This is the last tilting link of a robot wrist. It joins two reducers at right angles and holds the bevel gears between them in fluid grease. Datum: the point where the tilt axis (y) and the tool axis (x) cross.

- Tilt reducer: output face at y = -38, 96 mm across, spigot 56 x 3, six M8 screws of grade 10.9 on a 76 mm circle. Its 110 mm case stands round the output.
- Other side: a 6010 bearing, 80 mm outside, from y = 44 to 60.
- Tool reducer: body 110 mm across from x = 85, flange on a face at x = 130 with ten M5 on a 126 mm circle.
- Fork cheeks: inner faces at y = ±62, rounded ends 78 mm from the tilt axis. The link swings ±119° between them.
- A zero-setting bar screws on below, at z = -71, with two M5 at x = 96 and 108.
- The tilt axis's own zero notch, M6, screws into the +y side at x = -66, z = 0.
- Two bevel gears, 47 mm across, go in on their shafts: one from the bearing's side, one from the tool's.

The tilt drive peaks at 600 Nm; the tool carries 45 kg, 320 mm out. 150 a year.

Two reducers, a bearing and a gear room at right angles make a hollow shape that would waste most of a solid block. At 150 a year I sand-cast it round one core, in A356 treated to T6, because it hangs at the end of a long arm.

The body is a barrel of 164 mm about the tilt axis, 120 mm wide, so it runs 2 mm clear of each cheek. Its gear room is 128 mm across, which leaves an 18 mm wall. A nose grows out of it for the tool reducer. Where the nose passes between the cheeks it has flats at ±59.5 mm; beyond x = 112 it widens to carry the M5 circle.

The most heavily loaded joint is the tilt reducer's: 600 Nm on a 38 mm radius is 15.8 kN, held by friction under the six M8. In grade 10.9, at 25 kN each and a friction of 0.15, they hold 22 kN; grade 8.8, at 17 kN each, would hold only 15 kN and could slip.

Cast walls have draft. The bores for the two reducers and the nose's face have at least 3 mm of stock; the bearing's seat and the 22 mm deep recess round the tilt reducer are cut from solid metal. The seats on each side are machined in one set-up. An M12 plug at the back lets the grease in.

The floor behind the 6010 bearing has a recess 66 mm across and 1 mm deep round the gear's 52 mm hole. The bearing's inner ring is about 60 mm across and stays with the fork. A plain floor would stand only 0.5 mm from it, and pushing the fork's pin in could press the ring onto the floor, where it would rub as the link swings. With the recess the inner ring has 1.5 mm, and the outer ring, which swings with the link, meets the floor first.

CAD program (build123d, mm):

```python
"""Swing housing."""

import math
from functools import cache
from typing import NamedTuple
from build123d import *

class Holes(NamedTuple):
    """Like holes in one face. Spots are (y, z) on an X face, (x, z) on a Y face and (x, y) on a Z face."""
    out: str
    level: float
    spots: list
    d: float
    depth: float
    kind: str = "through"  # or blind, tap, tap through, ream, ream through
    sink: tuple = (0, 0)  # counterbore: diameter, depth


class Reducer(NamedTuple):
    case: list  # (diameter, from, to), measured from the input side
    output: float
    length: float
    sleeve: tuple  # input: diameter, from, to
    pilot: tuple  # spigot on the output face: diameter, height
    bore: float  # hollow way through the output
    case_holes: Holes
    output_holes: Holes


def polar(r, angle, at=(0, 0)):
    return at[0] + r * math.cos(math.radians(angle)), at[1] + r * math.sin(math.radians(angle))


def circle(d, count, start=0.0, at=(0, 0)):
    return [polar(d / 2, start + 360 * k / count, at) for k in range(count)]


def grid(us, vs):
    return [(u, v) for u in us for v in vs]


PITCH = {3: 0.5, 4: 0.7, 5: 0.8, 6: 1, 8: 1.25, 10: 1.5, 12: 1.75, 16: 2, 20: 2.5, 24: 3}  # ISO 261
CLEAR = {3: 3.4, 4: 4.5, 5: 5.5, 6: 6.6, 8: 9, 10: 11, 12: 13.5, 16: 17.5, 20: 22}  # ISO 273, medium
STOCK, DRAFT = 3, 1.5  # sand castings: machining stock, draft
SHOULDER = (550, 240)
LINK_L = 850
FLANGE_X = 170
A5_GEAR = Reducer([(134, 0, 8), (110, 8, 44)], 96, 50, (25, -21, 44), (56, 3), 18,
                  Holes("-Z", 0, circle(123, 10, 18), CLEAR[5], 8), Holes("-Z", 0, circle(76, 6, 30), CLEAR[8], 50, sink=(14, 9)))
A6_GEAR = Reducer([(110, 0, 45), (138, 45, 53)], 96, 61, (20, -56, 30), (24, 4), 16,
                  Holes("+Z", 53, circle(126, 10, 18), CLEAR[5], 8), Holes("+Z", 61, circle(44, 6), 8, 18, "tap"))
RING_H = 115
A2_RIB_TOP = -92
ELBOW_PAD_Y = -122
TUNNEL_D = 54
WRIST_RING_X = (660, 707)
FORK_FACE = -80
FORK_GAP = 62
A5_GEAR_Y = FORK_FACE - 8
TRUNNION = [(50, 46), (50, 60), (56, 60), (56, 90), (100, 90), (100, 100)]  # diameter, y
SWING_D, SWING_Y, SWING_NOSE, SWING_FLAT, A6_GEAR_X = 164, 60, (148, 130), 112, 85
SWING_ROOM = (128, -18, 33)  # diameter, from, to
SWING_TAPS = Holes("-Y", A5_GEAR_Y + A5_GEAR.length, A5_GEAR.output_holes.spots, 8, 20, "tap through")
GREASE_TAP = Holes("-X", -SWING_D / 2, [(8, 0)], 12, 19, "tap through")
A6_GEAR_TAPS = Holes("+X", SWING_NOSE[1], A6_GEAR.case_holes.spots, 5, 12, "tap")
FLANGE_D = 125
PRESS = 0.011
BEARINGS = {"6908": (40, 62, 12), "6005": (25, 47, 12), "63005": (25, 47, 16), "6205": (25, 52, 15), "6000": (10, 26, 8), "6001": (12, 28, 8), "6701": (12, 18, 4), "6010": (50, 80, 16)}  # ISO 15
NOTCH_L = 9
HOLDER = (44, 10, 20)
HOLDER_FEET = {"A2": ("+Z", SHOULDER[1] + 178, (SHOULDER[0], -84), 0), "A3": ("-Z", -142, (0, -63), 180), "A4": ("-Z", -72, (-303, 0), 90)}  # on three other parts of the robot: face, level, middle, angle
A5_GAUGE_TAP = Holes("+Y", TRUNNION[-1][1], [(-66, 0)], 8, TRUNNION[-1][1] - FORK_GAP, "tap through", (18, 12))
GAUGE_BAR_Z = (-79, -71)
GAUGE_BAR_HOLES = Holes("-Z", GAUGE_BAR_Z[0], grid((96, 108), [0]), CLEAR[5], 8)
GAUGE_BAR_TAPS, A6_GAUGE_TAP = Holes("-Z", GAUGE_BAR_Z[1], GAUGE_BAR_HOLES.spots, 5, 10, "tap"), Holes("-Z", GAUGE_BAR_Z[0], [(155, 0)], 8, 8, "tap through")
NOTCH_TAPS = {axis: Holes(out, level, [spot], 6, NOTCH_L + 2, "tap") for axis, out, level, spot in (
    ("A2", "+Y", A2_RIB_TOP, (HOLDER_FEET["A2"][1] - SHOULDER[1] + HOLDER[2] / 2, 0)), ("A3", "+Y", ELBOW_PAD_Y, (LINK_L + HOLDER_FEET["A3"][1] - HOLDER[2] / 2, 0)),
    ("A4", "+X", WRIST_RING_X[1], (0, HOLDER_FEET["A4"][1] - HOLDER[2] / 2)), ("A5", "+Y", SWING_Y, A5_GAUGE_TAP.spots[0]), ("A6", "+Y", FLANGE_D / 2, (0, A6_GAUGE_TAP.spots[0][0] - FLANGE_X)),
    ("A1", "+Z", RING_H, (0, 0)))}
AXES = {"X": Vector(1, 0, 0), "Y": Vector(0, 1, 0), "Z": Vector(0, 0, 1)}
CUT = Mode.SUBTRACT


def way(out):
    return AXES[out[1]] * (1 if out[0] == "+" else -1)


def point(axis, level, spot=(0, 0)):
    return Vector({"X": (level, *spot), "Y": (spot[0], level, spot[1]), "Z": (*spot, level)}[axis[-1]])


def across(axis, level):
    return {"X": Plane.YZ.offset(level), "Y": Plane.XZ.offset(-level), "Z": Plane.XY.offset(level)}[axis]


def outline(corners):
    """A sketch through corners (u, v) or (u, v, radius)."""
    if sum(a[0] * b[1] - a[1] * b[0] for a, b in zip(corners, [*corners[1:], corners[0]])) < 0:
        corners = corners[::-1]
    with BuildSketch(mode=Mode.PRIVATE) as s:
        Polygon(*[c[:2] for c in corners], align=None)
        for c in corners:
            if len(c) > 2:
                fillet(s.vertices().sort_by_distance((*c[:2], 0))[0], c[2])
    return s.sketch


def rect(w, h, *spots, r=0, turn=0):
    with BuildSketch(mode=Mode.PRIVATE) as s, Locations(*(spots or [(0, 0)])):
        RectangleRounded(w, h, r, rotation=turn) if r else Rectangle(w, h, rotation=turn)
    return s.sketch


def between(us, vs, r=0):
    return rect(abs(us[1] - us[0]), abs(vs[1] - vs[0]), (sum(us) / 2, sum(vs) / 2), r=r)


def pad(axis, sketch, a, b, mode=Mode.ADD):
    """Extrudes a sketch along an axis from level a to level b."""
    return extrude(across(axis, min(a, b)) * sketch, amount=abs(b - a), dir=AXES[axis], mode=mode)


def turned(axis, profile, at=(0, 0), mode=Mode.ADD, ring=False):
    """Revolves (diameter, level[, radius]) corners about an axis; unless it is a ring, both ends close on the axis."""
    corners = [(c[0] / 2, *c[1:]) for c in profile] + ([] if ring else [(0, profile[-1][1]), (0, profile[0][1])])
    radial = AXES["Z" if axis != "Z" else "X"]
    plane = Plane(point(axis, 0, at), x_dir=radial, z_dir=radial.cross(AXES[axis]))
    return revolve(plane * outline(corners), Axis(plane.origin, AXES[axis]), mode=mode)


def stepped(steps):
    """The profile of (diameter, from, to) steps."""
    return [(d, level) for d, a, b in steps for level in (a, b)]


def roof(out, level, slope=DRAFT, reach=900):
    """Cuts off what lies beyond a face that is drafted both ways from the parting y = 0."""
    s = 1 if out[0] == "+" else -1
    fall = level - s * reach * math.tan(math.radians(slope))
    corners = [(-reach, fall), (0, level), (reach, fall), (reach, level + s * reach), (-reach, level + s * reach)]
    pad(*(("X", outline(corners)) if out[1] == "Z" else ("Z", outline([c[::-1] for c in corners]))), -reach, reach, CUT)


class Seat(NamedTuple):
    """A machined round face or bore in a casting, from the level where the cut begins down to its floor."""
    name: str
    out: str
    at: tuple
    d: float
    start: float
    floor: float
    fit: bool = False  # H7, with a lead-in; the bearing's bore is instead drawn 0.011 under its ring, for a push fit
    cored: float = 0  # the opening that is there before


def machine(seats):
    for s in seats:
        down = math.copysign(0.8, s.floor - s.start)
        turned(s.out[1], [(s.d + 1.6, s.start), (s.d, s.start + down), (s.d, s.floor)] if s.fit else [(s.d, s.start), (s.d, s.floor)], s.at, CUT)


def drill(*patterns):
    """Threads are plain at their major diameter; a blind one is drilled three pitches deeper."""
    tools = []
    for h in patterns:
        steps = [(h.sink[0], 0, -h.sink[1])] * bool(h.sink[1]) + [(h.d, -h.sink[1], -h.depth)]
        if h.kind == "tap":
            steps.append((h.d - PITCH[h.d], -h.depth, -h.depth - 3 * PITCH[h.d]))
        if h.kind == "ream":
            steps.append((h.d - 0.2, -h.depth, -h.depth - 1))
        tool = turned("Z", stepped(steps), mode=Mode.PRIVATE)
        tools += [Plane(point(h.out, h.level, spot), z_dir=way(h.out)).location * tool for spot in h.spots]
    add(tools, mode=CUT)


SWING_SEATS = [Seat("A5 reducer recess", "-Y", (0, 0), A5_GEAR.case[1][0] + 4, -SWING_Y - 1, SWING_TAPS.level, cored=A5_GEAR.pilot[0] - 2 * STOCK),
               Seat("A5 reducer pilot", "-Y", (0, 0), A5_GEAR.pilot[0], SWING_TAPS.level, SWING_ROOM[1] + 1, True, A5_GEAR.pilot[0] - 2 * STOCK),
               Seat("trunnion bearing", "+Y", (0, 0), BEARINGS["6010"][1] - PRESS, SWING_Y, SWING_Y - BEARINGS["6010"][2] - 0.5, True),
               Seat("inner ring relief", "+Y", (0, 0), 66, SWING_Y - BEARINGS["6010"][2], SWING_Y - BEARINGS["6010"][2] - 1.5),  # that ring stays with the fork
               Seat("gear way", "+Y", (0, 0), 52, SWING_Y - BEARINGS["6010"][2], SWING_ROOM[2] - 1),
               Seat("nose face", "+X", (0, 0), SWING_NOSE[0] + 22, SWING_NOSE[1] + 6, SWING_NOSE[1], cored=A6_GEAR.case[0][0] - 2 * STOCK),
               Seat("A6 reducer pilot", "+X", (0, 0), A6_GEAR.case[0][0], SWING_NOSE[1], A6_GEAR_X - 1, True, A6_GEAR.case[0][0] - 2 * STOCK)]


@cache
def swing_skin():
    with BuildPart(mode=Mode.PRIVATE) as nose:
        turned("X", [(2 * SWING_Y - 4, 20), (2 * SWING_Y - 2, 81), (SWING_NOSE[0] + 4, 88, 5), (SWING_NOSE[0] - 4, SWING_NOSE[1] + 8)])
        roof("+X", SWING_NOSE[1] + 5)
        for s in (1, -1):  # flats that pass between the fork's tines
            pad("Z", outline([(0, s * (SWING_Y - 0.5)), (SWING_FLAT, s * (SWING_Y - 0.5)), (SWING_FLAT + 3, s * 80), (0, s * 80)]), -90, 90, CUT)
    with BuildPart(mode=Mode.PRIVATE) as p:
        turned("Y", [(SWING_D - 5, -SWING_Y, 6), (SWING_D, 0), (SWING_D - 5, SWING_Y, 6)])
        add(nose.part)
    return p.part


@cache
def swing_core():
    d, a, b = SWING_ROOM
    with BuildPart(mode=Mode.PRIVATE) as room:
        turned("Y", [(SWING_SEATS[1].cored, -SWING_Y - 30), (SWING_SEATS[1].cored, a), (d, a, 8), (d, b, 8)])
        turned("X", stepped([(TUNNEL_D, 10, A6_GEAR_X - 2), (SWING_SEATS[-1].cored, A6_GEAR_X - 2, SWING_NOSE[1] + 45)]))
    return room.part


with BuildPart() as p:
    add(swing_skin())
    add(swing_core(), mode=CUT)
    machine(SWING_SEATS)
    pad("X", between((-40, 40), (-91, GAUGE_BAR_Z[1])), SWING_D / 2, FLANGE_X, CUT)
    drill(SWING_TAPS, A6_GEAR_TAPS, GAUGE_BAR_TAPS, GREASE_TAP, NOTCH_TAPS["A5"])

result = p.part
```
